Each drying rail of a laundry rack is screwed to its frame through a threaded insert in the rail's end. Please design that insert.

The rail is a thin steel tube with an 11.4 mm bore. Its end is the datum and lies flush with the insert's outer face. The tube can be rolled inward over the insert, 0.45 mm deep at 5 mm radius, centred 4 mm in. Another part slides inside the rail and comes to within 9 mm of the datum.

The screw has an M4 thread reaching 8 mm in. Its 5 mm shoulder must seat on the insert's face, and between shoulder and thread it has a plain neck 1 mm long. It is tightened to 1 N m, and the insert must neither turn nor pull out. The joint stands in damp air and can't be reached again. We use 1.1 million a year.

Because the screw's shoulder seats on it, the insert has to be steel; plastic would creep and the joint would go slack. I use C10C, cold formed, tapped and zinc plated, which suits over a million a year.

It is 8 mm long, within the 9 mm available, and 11.3 mm across, so it slips into the bore. A groove 3.9 mm wide and 10.5 mm across at its floor takes the rolled tube and holds the insert endways. A smooth groove could let it spin under 1 N m, so the floor gets a straight knurl that bites into the crimp: DIN 82 RAA, 0.5 mm pitch, 3 mm wide, in the middle of the groove. The model states the knurl's size but leaves it plain, like the thread. The knurl stays below the outer skin, or the insert wouldn't enter the tube. Its hold is to be tried on first articles.

The M4 thread starts 1.5 mm down, below a plain 4.2 mm mouth. That clears the screw's neck, so the shoulder can seat fully.

The model, in FreeCAD:

```python
"""Outer nut."""

import FreeCAD as App
import Part
from FreeCAD import Vector

THREAD = 4
NUT_L, NUT_PLAY, NUT_MOUTH, MOUTH_L = 8, 0.1, 4.2, 1.5  # the plain mouth clears the screw's neck
OUTER_D = 12
RAIL_WALL = 0.3
BEAD_DEEP = 0.45
GROOVE_W = 3.9
# straight knurl, DIN 82 RAA, in the middle of the groove's floor; left plain like the thread
LEAD = 0.4
OUTER_BORE = OUTER_D - 2 * RAIL_WALL
CRIMP_AT = NUT_L / 2


def crimp_shank(bore):
    """The skin of what is crimped into a rail, as (r, z) from the rail's end inward: a groove and a lead-in."""
    skin, root = (bore - NUT_PLAY) / 2, bore / 2 - BEAD_DEEP
    near, far = CRIMP_AT - GROOVE_W / 2, CRIMP_AT + GROOVE_W / 2
    return [(skin, 0), (skin, near), (root, near), (root, far), (skin, far), (skin, NUT_L - LEAD), (skin - LEAD, NUT_L)]


bore = OUTER_BORE

profile = crimp_shank(bore) + [(THREAD / 2, NUT_L), (THREAD / 2, MOUTH_L), (NUT_MOUTH / 2, MOUTH_L), (NUT_MOUTH / 2, 0)]
points = [Vector(r, 0, z) for r, z in profile]
nut = Part.Face(Part.makePolygon(points + [points[0]])).revolve(Vector(0, 0, 0), Vector(0, 0, 1), 360)

result = nut
Part.show(result)
```
